Design the large belt pulley that drives the hollow input shaft of a robot's base gearbox. Take the shaft's end face as zero, positive toward the gearbox.

- Shaft end: 53.96 mm outside, 36 mm bore, six M4 threads 6.6 mm deep on a 45 mm circle.
- A cable tube, 34 mm outside, passes through the shaft and on through the pulley without touching either.
- Belt: HTD 5M, 9 mm wide, its middle at zero. The motor's pulley has 20 teeth and flanges that guide the belt; the reduction is 2.1 to 1.
- A fixed deck lies at +7 mm.
- Torque peaks at 5.3 N m, the gearbox's losses included; speed reaches 2,700 rpm, with constant starts and reversals.
- The belt is slipped on from the free side.

The reduction asks for 42 teeth, which makes the pulley 65.7 mm across. The belt runs half over the shaft's end and half beyond it, so the pulley is a shallow cup. A 6 mm web bolts to the end face, and a 5.5 mm rim reaches back over the shaft, 1.5 mm short of the deck. The 11.5 mm of teeth cover the 9 mm belt.

The rim's 54 mm bore, made to H7, centres on the shaft with at least 0.04 mm of play. The tooth roots lie at a radius of 30.7 mm, so 3.7 mm of metal is left under them. The web's 36 mm hole continues the shaft's bore and clears the cable tube by 1 mm all round.

Six M4 screws pass through the web. There are no flanges: the motor's pulley guides the belt, and this one must let it slip on.

6061 keeps the inertia low for the reversals. The blank is turned, so bore and rim are true to each other; the tooth grooves and bolt circle are milled.

The model, in CadQuery:

```python
"""J1 pulley."""

import math
import cadquery as cq


def polar(r, angle):
    return r * math.cos(math.radians(angle)), r * math.sin(math.radians(angle))


CLEAR = 4.5  # M4
LEAD = 0.5  # lead-in chamfer
bore, hub, hub_pcd = 36, 54, 45
pitch, teeth = 5, 42
land, groove, deep, tip_r = 0.57, 1.6, 2.16, 0.48
web, rim = 6, 5.5  # web and rim

r = teeth * pitch / math.tau - land


def groove_arcs():
    """The groove on +x: the centres of its bottom and of one tip, where these two arcs meet, and where the tip meets the rim."""
    a, b, c = r - deep + groove, r - tip_r, groove + tip_r
    angle = math.degrees(math.acos((a * a + b * b - c * c) / (2 * a * b)))
    bottom, tip = cq.Vector(a, 0), cq.Vector(*polar(b, angle))
    return bottom, tip, bottom + (tip - bottom) * (groove / c), cq.Vector(*polar(r, angle))


def toothed(z0, z1):
    _, tip, flank, edge = groove_arcs()
    corner = [flank, tip + ((flank + edge) * 0.5 - tip).normalized() * tip_r, edge]
    before = [cq.Vector(p.x, -p.y) for p in corner[::-1]]
    points = [*before, cq.Vector(r - deep, 0), *corner, cq.Vector(*polar(r, 180 / teeth))]
    polars = [(p.Length, math.degrees(math.atan2(p.y, p.x))) for p in points]
    outline = [polar(d, angle + 360 * k / teeth) for k in range(teeth) for d, angle in polars]
    outline.append(outline[0])

    body = cq.Workplane("XY", origin=(0, 0, z0)).moveTo(*outline[0])
    for middle, end in zip(outline[1::2], outline[2::2]):
        body = body.threePointArc(middle, end)
    return body.close().extrude(z1 - z0)


# z = 0 seats on the end of the reducer's hollow shaft
pulley = (
    toothed(-web, rim)
    .faces(">Z")
    .workplane(origin=(0, 0, rim))
    .cboreHole(bore, hub, rim)
    .faces(">Z")
    .edges(cq.selectors.NearestToPointSelector((0, 0, rim)))
    .chamfer(LEAD)
    .faces("<Z")
    .workplane(origin=(0, 0, -web))
    .polarArray(hub_pcd / 2, 0, 360, 6)
    .hole(CLEAR)
)

result = pulley
```
